A clear PP storage tube needs a dark base that carries a laser-marked 2D code, 3 mm square and read from below, and a side panel for a number that people can read. Measured from the finished underside, the tube's rounded bottom starts at 0.3 mm and is 5.7 mm across at 2.6 mm, where a 6.2 mm wide body begins; above a step at 4.65 mm the wall, 7.25 mm across there and widening evenly to 7.9 mm at 13 mm, has a pocket 0.25 mm deep over 122°, up to 12.1 mm, and three clear ribs at 90°, 180° and 270° from its middle reach down to 1.65 mm. The rack has a fourth slot below the pocket for a rib 1.1 mm wide and 7.2 mm across, which takes a quarter of 180 N mm; the piece meets ethanol, −196 °C and 121 °C, and must never come off any of the 5 million tubes made yearly.

The same PP as the tube, blackened and with a laser-marking additive, fuses to it when moulded round it as a second shot. No separate piece has to be placed or can drop out, and the mark needs no ink.

The foot is a cup with a 0.3 mm floor in the middle. Its flat face is about 5.3 mm across, so the 3 mm code fits with a margin. The gate sits 2.1 mm off centre in a 0.12 mm dimple, just outside the code.

The fourth rib does two jobs. It fills the rack's slot, with a point that narrows to 0.1 mm to find it, and it carries melt from the foot to the panel. The passage into the panel is only about 1.1 × 0.25 mm, so filling needs a trial. The clear ribs pass through the cup's wall and lock it against turning.

The part in CadQuery (millimetres):

```python
"""Code base. Laser-markable second shot: the foot with the code face, and the front rib that feeds the side panel."""

import cadquery as cq

FLARE_Z = 13.0
BODY_TOP_D, BODY_LOW_D = 7.9, 7.25
STEP_D, STEP_Z = 6.3, 4.65
ROOT_R = 0.12  # inside corners
BOWL_TOP_D, BOWL_D, BOWL_Z, BOWL_R = 5.7, 5.3, 0.3, 1.6  # outside of the tube's rounded bottom, within the foot
RIB_D, RIB_W, RIB_DRAFT = 7.2, 1.1, 0.02
RIB_CHAMFER_Z, RIB_TIP_Z, RIB_TIP_D, RIB_TIP_W = 2.2, 1.65, 6.5, 0.1
FOOT_TOP_D, FOOT_H = 6.2, 2.6
FOOT_MID_D, FOOT_D, FOOT_R, FOOT_EDGE = 6.1, 5.65, 10, 0.2
PANEL_TOP, PANEL_ARC = 12.1, 122
PANEL_T = 0.25
DIMPLE_D, DIMPLE_FLOOR_D, DIMPLE_H = 0.9, 0.6, 0.12
FOOT_GATE_Y = -2.1  # in the foot's thick rim under the front rib, outside the 3 mm code


def body_r(z):
    """Outside radius of the tapered body at height z."""
    return (BODY_LOW_D + (BODY_TOP_D - BODY_LOW_D) * (z - STEP_Z) / (FLARE_Z - STEP_Z)) / 2


def corner(r, z):
    """Selects the corner of a section at radius r and height z."""
    return cq.NearestToPointSelector((r, z, 0))


def rib():
    """One pointed rib, toward -Y."""
    side = [(RIB_TIP_W / 2, RIB_TIP_Z), (RIB_W / 2 - RIB_DRAFT, FOOT_H), (RIB_W / 2, STEP_Z)]
    width = (
        cq.Workplane("XZ")
        .polyline(side + [(-x, z) for x, z in reversed(side)])
        .close()
        .extrude(BODY_LOW_D)
    )
    return (
        cq.Workplane("XZ")
        .polyline([(0, RIB_TIP_Z), (RIB_TIP_D / 2, RIB_TIP_Z), (RIB_D / 2, RIB_CHAMFER_Z),
                   (BODY_LOW_D / 2, STEP_Z), (0, STEP_Z)])
        .close()
        .revolve()
        .intersect(width)
    )


def panel():
    """The curved side panel, centred on -Y and flush with the body."""
    low, top = body_r(STEP_Z), body_r(PANEL_TOP)
    return (
        cq.Workplane("XZ")
        .polyline([(low - PANEL_T, STEP_Z), (low, STEP_Z), (top, PANEL_TOP), (top - PANEL_T, PANEL_TOP)])
        .close()
        .revolve(PANEL_ARC, (0, 0, 0), (0, 1, 0))
        .rotate((0, 0, 0), (0, 0, 1), -90 - PANEL_ARC / 2)
    )


def dimple():
    """The recess round a gate, in a face that looks down."""
    return cq.Solid.makeCone(DIMPLE_D / 2, DIMPLE_FLOOR_D / 2, DIMPLE_H, cq.Vector(0, FOOT_GATE_Y, 0))


def tube_outside():
    """Bowl and body, with three ribs."""
    section = (
        cq.Sketch()
        .polygon([(0, BOWL_Z), (BOWL_D / 2, BOWL_Z), (BOWL_TOP_D / 2, FOOT_H), (FOOT_TOP_D / 2, FOOT_H),
                  (STEP_D / 2, STEP_Z), (BODY_LOW_D / 2, STEP_Z), (BODY_TOP_D / 2, FLARE_Z),
                  (0, FLARE_Z), (0, BOWL_Z)])
        .vertices(corner(BOWL_D / 2, BOWL_Z))
        .fillet(BOWL_R)
        .reset()
        .vertices(corner(BOWL_TOP_D / 2, FOOT_H))
        .fillet(ROOT_R)
        .reset()
        .vertices(corner(STEP_D / 2, STEP_Z))
        .fillet(ROOT_R)
        .reset()
    )
    tube = cq.Workplane("XZ").placeSketch(section).revolve()
    for angle in (90, 180, 270):
        tube = tube.union(rib().rotate((0, 0, 0), (0, 0, 1), angle))
    return tube


section = (
    cq.Sketch()
    .polygon([(0, 0), (FOOT_D / 2, 0), (FOOT_MID_D / 2, RIB_TIP_Z), (FOOT_TOP_D / 2, FOOT_H), (0, FOOT_H), (0, 0)])
    .vertices(corner(FOOT_D / 2, 0))
    .fillet(FOOT_EDGE)
    .reset()
    .vertices(corner(FOOT_MID_D / 2, RIB_TIP_Z))
    .fillet(FOOT_R)
    .reset()
)

result = (
    cq.Workplane("XZ")
    .placeSketch(section)
    .revolve()
    .union(rib())
    .cut(tube_outside())
    .cut(dimple())
    .union(panel())
)
```
